Two electric leads leave a sealed underwater housing through one hole. This part closes the hole round them.

- The leads are 1.7 mm across, PVC covered, with centres 2.5 mm apart. They are already fixed inside when the part goes home, so it is threaded on them beforehand and pushed in from outside.
- The hole is 8 mm across and ends 2.8 mm below the housing's outer face. At its outer end is a recess 10.2 mm across and 0.8 mm deep, and a short cone leads from there into the hole.
- Behind the hole there is free space down to 4.7 mm below the outer face.
- It must seal against one metre of fresh water for 30 minutes and stay in place without glue.
- Nothing may stand out of the housing's face.
- Yearly need: 50,000.

The seal has to work on the hole and on two leads at once, so I let squeeze do both. Nitrile rubber is compression moulded with a body 8.8 mm across for the 8 mm hole. That pressure closes the 1.8 mm lead holes on the 1.7 mm leads, yet before fitting the leads slide through freely. Small countersinks on the nose help to thread them.

The part is 3.9 mm long, so 1.1 mm of it stands beyond the hole, swells there and keeps it from backing out. The nose tapers to 7.6 mm to enter the hole.

A rim 10 mm across and 0.8 mm thick lies flush in the recess. It stops the push and carries the water's pressure, only 0.8 N at one metre. The mould's flash falls at the rim, away from the sealing surface.

The part in CadQuery (millimetres):

```python
"""Grommet."""

import cadquery as cq

LEAD_IN = 0.3
GROMMET_D, GROMMET_L, GROMMET_HOLE_D = 8.8, 3.9, 1.8  # free sizes; it is pushed in last, from outside, and its nose swells behind the gland
GROMMET_RIM_D, GROMMET_RIM_T = 10, 0.8  # takes the water's pressure
LEAD_PITCH = 2.5


def make_grommet():
    """Origin on the outer face. The leads are threaded from the nose, while the rubber is free."""
    return (
        cq.Workplane("XZ")
        .moveTo(0, 0)
        .lineTo(GROMMET_RIM_D / 2 - LEAD_IN, 0)
        .tangentArcPoint((GROMMET_RIM_D / 2, LEAD_IN), relative=False)
        .lineTo(GROMMET_RIM_D / 2, GROMMET_RIM_T)
        .lineTo(GROMMET_D / 2, GROMMET_RIM_T)
        .lineTo(GROMMET_D / 2, GROMMET_L - 2 * LEAD_IN)
        .lineTo(GROMMET_D / 2 - 2 * LEAD_IN, GROMMET_L)
        .lineTo(0, GROMMET_L)
        .close()
        .revolve(360, (0, 0, 0), (0, 1, 0))
        .faces(">Z")
        .workplane()
        .rarray(LEAD_PITCH, 1, 2, 1)
        .cskHole(GROMMET_HOLE_D, GROMMET_HOLE_D + 2 * 0.2, 40)
    )


result = make_grommet()
```
